One pin has to connect three things in the mower's deck lift: an actuator, its forked lever and a tie rod. Measure inward from the outer face of the fork's outer cheek. The cheek fills 0 to 6 mm and the inner lever 31 to 37 mm, both with 12.2 mm holes. Between them sits the actuator's eye, 23 mm wide with a 12 mm bore. The tie rod's ball, bored for M8, fills 58.5 to 70.5 mm. Behind it is a boss tapped M8, 19 mm deep, which turns with the lever. The eye pushes 1,500 N and swings through about 70°; the ball carries 900 N. The levers have about 1 mm of side play, and the fork must not be squeezed. The body wall stands 8.5 mm outside the cheek, with a window through which the pin is fitted. Grass and wet. 800 a year.

The ball must be clamped and the fork left free, so this is a shoulder bolt. Its 11.8 mm shank is 59.5 mm long and stops on the ball, which leaves the head 1 mm off the cheek. The head is 17 mm across flats and 5 mm high, so 2.5 mm remains to the wall.

An 11.8 mm shank is loose in the eye and the fork, which takes up the levers' side play. With the eye's 1,500 N midway between supports 31 mm apart, it bends at 72 MPa. Beyond the shoulder, an 8 mm end 25 mm long passes the 12 mm ball and enters the boss by 13 mm; its last 15 mm are threaded M8. Taken as a cantilever, 900 N × 6 mm gives about 205 MPa in the thread's core. Cold-drawn free-cutting steel yields near 375 MPa.

It is turned from 17 mm hexagon bar, so the head needs no milling, and then zinc plated.

CAD program (CadQuery, mm):

```python
"""Lever bolt. z = 0 is the underside of the head, 1 mm outside the cheek's outer face, and z runs inward.

Sizes named _Y are distances from the mower's centre plane; the crank is the plate that carries the tapped boss.
"""

import math

import cadquery as cq

SIDE_PLAY = 1
LEAD_IN = 0.5
LEVER = 6
ACTUATOR_Y = 270
EYE_D = 12
FORK_W = 25
PIN_D = EYE_D - 0.2
CHEEK_Y = ACTUATOR_Y + FORK_W / 2
CRANK_Y = 198
SPACER_L = 14
BALL_W = 12
TIE_Y = CRANK_Y + LEVER + SPACER_L + BALL_W / 2
LEVER_BOLT_Y = CHEEK_Y + LEVER + SIDE_PLAY
LEVER_BOLT_HEAD = (17, 5)
LEVER_BOLT_END = 25
LEVER_BOLT_L = LEVER_BOLT_Y - TIE_Y - BALL_W / 2 + LEVER_BOLT_END


def hex_prism(flats, height):
    corner, bevel = flats * 0.58, flats * 0.05
    envelope = (
        cq.Workplane("XZ")
        .polyline([(0, 0), (corner, 0), (corner, height - bevel), (flats / 2 - 0.1, height), (0, height)])
        .close()
        .revolve(360, (0, 0), (0, 1))
    )
    return cq.Workplane("XY").polygon(6, flats / math.cos(math.pi / 6)).extrude(height).intersect(envelope)


shoulder = LEVER_BOLT_L - LEVER_BOLT_END

# the ram's pin; its shoulder clamps the tie rod's ball on the crank, and its head stays clear of the fork
head = hex_prism(*LEVER_BOLT_HEAD).mirror("XY")
pin = cq.Workplane("XY").circle(PIN_D / 2).extrude(shoulder).faces(">Z").edges().chamfer(LEAD_IN)
end = cq.Workplane("XY").circle(4).extrude(LEVER_BOLT_L).faces(">Z").edges().chamfer(LEAD_IN)

result = head.union(pin).union(end)
```
